This piece closes a small vacuum cylinder on its open-air side and joins it to a gripper's body. Z starts at the face under the piston and runs toward the body.

- Cylinder: 14 mm bore; shoulder at Z 0.7 with a channel 7 mm wide and 0.8 deep along X, which must set the angle; M1.6 threads at (±8.7, 0)
- Those two screws, heads 3 mm across and 1.6 high, enter from the body side
- Body: recess 24 × 12.4 mm, corners R3, floor at Z 6.4; four M1.6 threads on 18.8 × 6, screwed from the cylinder side
- A yoke, 6 along X by 3.8, slides 1 mm through the middle and must not turn while its screw is tightened
- Air under the piston escapes freely
- Compression 17 N; conducts static
- 500 a year, light oil

Two angular keys and a through passage in one small piece suit milling from 6061.

The pilot is 13.94 mm across, cut by flats 6.96 mm apart. The flats run on along legs 14.8 mm long, so 0.04 mm of play in the channel allows only about 0.16° of turn. The bore stays open beyond the flats, and the piston breathes there.

Ears 3 mm wide carry the cylinder screws on a 1.4 mm roof. Above it, a window gives the heads a way 3.2 mm wide. What remains are two walls 1.38 mm thick. Legs and ears stand on about 20 mm² of shoulder beside the bore, so 17 N presses there with under 1 MPa.

The opening for the yoke is 8 × 4.2 mm. It leaves 0.2 mm on each flat of the yoke, enough to slide and too little to turn far. The flange is 1 mm thick and 23.94 × 12.34 mm, 0.06 under the recess, with larger corner radii so that the straight sides locate.

The model, in build123d:

```python
"""Cylinder floor. Origin on the face under the piston. The cylinder breathes past its flats, and the window lets oil at the yoke."""

from build123d import *

BORE_D = 14
CHANNEL_AT = 9.6
CHANNEL_W = 7
SCREW_HOLE = 1.8
LEAD_IN = 0.3
BODY_AT = 14
RECESS_W, RECESS_H, RECESS_R = 24, 12.4, 3
RECESS_DEPTH = 1.3
FLANGE_SCREWS = (18.8, 6)
POCKET_R = 1.1
POST_X = 8.7
PILOT_AT, PILOT_PLAY, ROOF_AT = 8.9, 0.06, 11
LEG_W, LEG_R, EAR_W, FLAT_PLAY = 14.8, 0.3, 3, 0.04
WINDOW_W, WINDOW_H, YOKEWAY_W, HEADWAY_H = 17.2, 4.2, 8, 3.2
FLANGE_T, FLANGE_PLAY = 1, 0.06
FLANGE_AT = BODY_AT + RECESS_DEPTH - FLANGE_T
FLATS_W = CHANNEL_W - FLAT_PLAY


def both(x=0, y=0):
    return (x, y), (-x, -y)


def pilot_outline():
    with BuildSketch() as pilot:
        Circle((BORE_D - PILOT_PLAY) / 2)
        Rectangle(2 * BORE_D, FLATS_W, mode=Mode.INTERSECT)
    return pilot.sketch


def leg_outline():
    """The floor's legs and, beyond them, the ears for the cylinder screws."""
    with BuildSketch() as legs:
        RectangleRounded(LEG_W, FLATS_W, LEG_R)
        SlotCenterToCenter(2 * POST_X, EAR_W)
        fillet(legs.vertices().filter_by(lambda v: abs(v.X) < POST_X - LEG_R and abs(v.Y) < WINDOW_H / 2), POCKET_R)
    return legs.sketch


def flange_outline():
    with BuildSketch() as flange:
        RectangleRounded(RECESS_W - FLANGE_PLAY, RECESS_H - FLANGE_PLAY, RECESS_R + LEAD_IN)
    return flange.sketch


def window_outline():
    with BuildSketch() as window:
        RectangleRounded(WINDOW_W, WINDOW_H, POCKET_R)
        SlotCenterToCenter(2 * POST_X, HEADWAY_H)
    return window.sketch


seat, flange = CHANNEL_AT - PILOT_AT, FLANGE_AT - PILOT_AT
with BuildPart() as floor:
    extrude(pilot_outline(), seat)
    chamfer(floor.edges().group_by(Axis.Z)[0], LEAD_IN)
    extrude(Plane.XY.offset(seat) * leg_outline(), flange - seat)
    extrude(Plane.XY.offset(flange) * flange_outline(), FLANGE_T)
    extrude(Plane.XY.offset(ROOF_AT - PILOT_AT) * window_outline(), flange, mode=Mode.SUBTRACT)
    with BuildSketch():
        RectangleRounded(YOKEWAY_W, WINDOW_H, POCKET_R)
    extrude(amount=flange, mode=Mode.SUBTRACT)
    with GridLocations(*FLANGE_SCREWS, 2, 2):
        Hole(SCREW_HOLE / 2)
    with Locations(*both(POST_X)):
        Hole(SCREW_HOLE / 2)

result = floor.part
```
